On a laced thigh wrap, this piece spreads the upward pull of a cord, 150 N at peak, from a stiff saddle into the wrap's front panel, and holds the saddle's lower ends down. The thigh is a cone of 6.5° half angle with a radius of 76 mm at 165 mm below the hip, and the piece lies 5 mm off it. Measured round from the middle of the front and down from the hip, the saddle's raised seat for a metal anchor, 34 mm wide and 17 tall, stands through it at 0° and 145 mm, and a lace dial's 37 mm foot at 50° and 184 mm and a guide's 26 mm foot at −53° and 181 mm are sewn onto it, mirrored on the other leg. A thin wire comes out below it at 0°, 191 mm down, from a lane 14 mm wide over which the piece must stay unsewn, since the wire's plug is pushed through there; the piece meets sweat and washing, and 40 are needed a year.

Stretch here would be lost travel of the cord, so I use a sailcloth laminate 1.5 mm thick, with its grain along the pull. It is cut flat by laser as a piece of the cone, and lies on the thigh without darts.

The dial's foot sets the sides. It reaches about 63° round and from 165 to 203 mm down, so the cloth runs to 64°, and at that edge from 165 to 203 mm. A lower edge that only rose to the middle in one arc would be at about 195 mm by 50°, and the foot would overhang it by up to 7.6 mm, with over a quarter of its rim off the cloth. So the lower edge has a lobe about the foot's centre, at 50° and 184 mm, and the same on the other side. Its radius is 19 mm, 0.5 mm more than the foot's. Both sides are alike, and one pattern serves both legs. That width is about 183 mm, over which 150 N is only 0.8 N/mm. The pull enters through the two seams at the saddle, though, each 41.5 mm long, and there it is 150 / 83 = 1.8 N/mm, which is still little for this cloth.

In the middle the lower edge rises to 184 mm, so the wire comes out free. A notch 35 mm wide, open at the top, clears the anchor's seat by 0.5 mm in the flat, and by 0.2 mm where the curved cloth comes closest at the sides, and the cloth can be laid round it after the saddle is sewn on. Two slanting seams, one on each side, tie it to the saddle.

The part in CadQuery (millimetres):

```python
"""Yoke."""

import math
import cadquery as cq

THIGH_TAPER = 6.5
SEAM_W = 0.8
SEAM_DEPTH = 0.3
WRAP_TOP, WRAP_LOW, THIGH_R = 165, 300, 76  # the thigh's radius at the wrap's top
LINER_T, FRONT_T, PANEL_T = 2, 3, 1.5
ARCH_HALF, ARCH_TOP, FRONT_HALF_ANGLE = 52, 100, 64
YOKE_TOP, YOKE_PEAK, YOKE_LOW, YOKE_SIDE = 133, 14, 184, 203
YOKE_SEAMS = [((16, 141), (41, 161))]
OUTER_DIAL = (50, 184)
DIAL_FOOT_D = 37
ANCHOR_AT = 145
ANCHOR_W = 34
ANCHOR_L = 17
ANCHOR_R = 2.5


def sin(degrees):
    return math.sin(math.radians(degrees))


def cos(degrees):
    return math.cos(math.radians(degrees))


def tan(degrees):
    return math.tan(math.radians(degrees))


def cut_out(blank, pattern, lay, thickness):
    """What a flat pattern leaves of a curved blank; lay(point, w) gives a point's place, w above the layer's middle."""
    knife = []
    for edge in pattern.Edges():
        count = max(8, round(edge.Length() / 4))
        points = [edge.positionAt(k / count) for k in range(count + 1)]
        rails = [
            cq.Edge.makeSpline([lay(point, w) for point in points], parameters=[float(k) for k in range(count + 1)])
            for w in (-thickness / 2 - 0.4, thickness / 2 + 0.4)
        ]
        knife.append(cq.Face.makeRuledSurface(*rails))
    pieces = blank.split(cq.Shell.makeShell(knife)).Solids()
    return min(pieces, key=lambda solid: abs(solid.Volume() - pattern.Area() * thickness))


def thigh_radius(depth):
    return THIGH_R - (depth - WRAP_TOP) * tan(THIGH_TAPER)


def wrap_point(angle, depth, out):
    """A point of a wrap, out above the thigh and square to it."""
    radius = thigh_radius(depth) + out * cos(THIGH_TAPER)
    return cq.Vector(radius * sin(angle), -radius * cos(angle), -depth - out * sin(THIGH_TAPER))


def slant(depth, out):
    """How far a layer's point lies from the tip of its cone."""
    return (thigh_radius(depth) + out * cos(THIGH_TAPER)) / sin(THIGH_TAPER)


def unrolled(out, thickness):
    """Turns (angle, depth) on the thigh into a point of that layer's flat pattern, which is centred on the tip of its cone."""

    def flat(angle, depth):
        length, turn = slant(depth, out + thickness / 2), angle * sin(THIGH_TAPER)
        return length * sin(turn), length * cos(turn)

    return flat


def thigh_cone(out, thickness):
    """A layer round the thigh, open behind."""
    top, low = ARCH_TOP - 10, WRAP_LOW + 10
    corners = [wrap_point(180, depth, w) for depth, w in ((top, out), (low, out), (low, out + thickness), (top, out + thickness))]
    return (
        cq.Workplane("YZ")
        .polyline([(corner.y, corner.z) for corner in corners])
        .close()
        .revolve(340, (0, 0), (0, 1))
        .rotate((0, 0, 0), (0, 0, 1), 10)
        .val()
    )


def thigh_point(middle, point, w):
    """The place of a point of a flat pattern, w above its layer's middle."""
    depth = WRAP_TOP + (slant(WRAP_TOP, middle) - point.Length) * cos(THIGH_TAPER)
    return wrap_point(math.degrees(math.atan2(point.x, point.y)) / sin(THIGH_TAPER), depth, middle + w)


def on_thigh(pattern, out, thickness):
    """A flat pattern laid round the thigh."""
    return cut_out(thigh_cone(out, thickness), pattern, lambda point, w: thigh_point(out + thickness / 2, point, w), thickness)


PANEL_OUT = LINER_T + FRONT_T


def seam_ends(seams, out, thickness):
    """The ends of each row of stitches, in the flat of that layer."""
    flat = unrolled(out, thickness)
    return [[flat(side * angle, depth) for angle, depth in seam] for seam in seams for side in (-1, 1)]


def yoke_pattern():
    flat = unrolled(PANEL_OUT, PANEL_T)
    notch = (
        cq.Workplane("XY")
        .center(0, flat(0, ANCHOR_AT)[1] - (ANCHOR_L / 2 + 0.5) + ANCHOR_L)
        .rect(ANCHOR_W + 1, 2 * ANCHOR_L)
        .extrude(1)
        .edges("|Z")
        .fillet(ANCHOR_R)
    )
    return (
        cq.Workplane("XY")
        .moveTo(*flat(-YOKE_PEAK, YOKE_TOP + 1))
        .threePointArc(flat(0, YOKE_TOP - 1), flat(YOKE_PEAK, YOKE_TOP + 1))
        .lineTo(*flat(ARCH_HALF - 4, WRAP_TOP - 3))
        .lineTo(*flat(FRONT_HALF_ANGLE, WRAP_TOP))
        .lineTo(*flat(FRONT_HALF_ANGLE, YOKE_SIDE))
        .threePointArc(flat(0, YOKE_LOW), flat(-FRONT_HALF_ANGLE, YOKE_SIDE))
        .lineTo(*flat(-FRONT_HALF_ANGLE, WRAP_TOP))
        .lineTo(*flat(-(ARCH_HALF - 4), WRAP_TOP - 3))
        .close()
        .extrude(1)
        .pushPoints([flat(side * OUTER_DIAL[0], OUTER_DIAL[1]) for side in (-1, 1)])
        .circle(DIAL_FOOT_D / 2 + 0.5)  # a lobe of the lower edge, so that the dial's whole foot lies on the cloth
        .extrude(1)
        .cut(notch)
        .edges("|Z")
        .edges(">Y")
        .fillet(2)
        .faces("<Z")
        .val()
    )


def seam_pattern(start, end):
    (x0, y0), (x1, y1) = start, end
    slot = (
        cq.Workplane("XY")
        .pushPoints([((x0 + x1) / 2, (y0 + y1) / 2)])
        .slot2D(math.hypot(x1 - x0, y1 - y0) + SEAM_W, SEAM_W, math.degrees(math.atan2(y1 - y0, x1 - x0)))
    )
    return cq.Face.makeFromWires(slot.val())


pattern = yoke_pattern()
out = PANEL_OUT
thickness = PANEL_T
seams = YOKE_SEAMS

cloth, layer = on_thigh(pattern, out, thickness), (out + thickness - SEAM_DEPTH, 2 * SEAM_DEPTH)
furrows = [on_thigh(seam_pattern(*ends), *layer) for ends in seam_ends(seams, *layer)]
panel = cq.Workplane(obj=cloth)
for furrow in furrows:
    panel = panel.cut(furrow)

result = panel
```
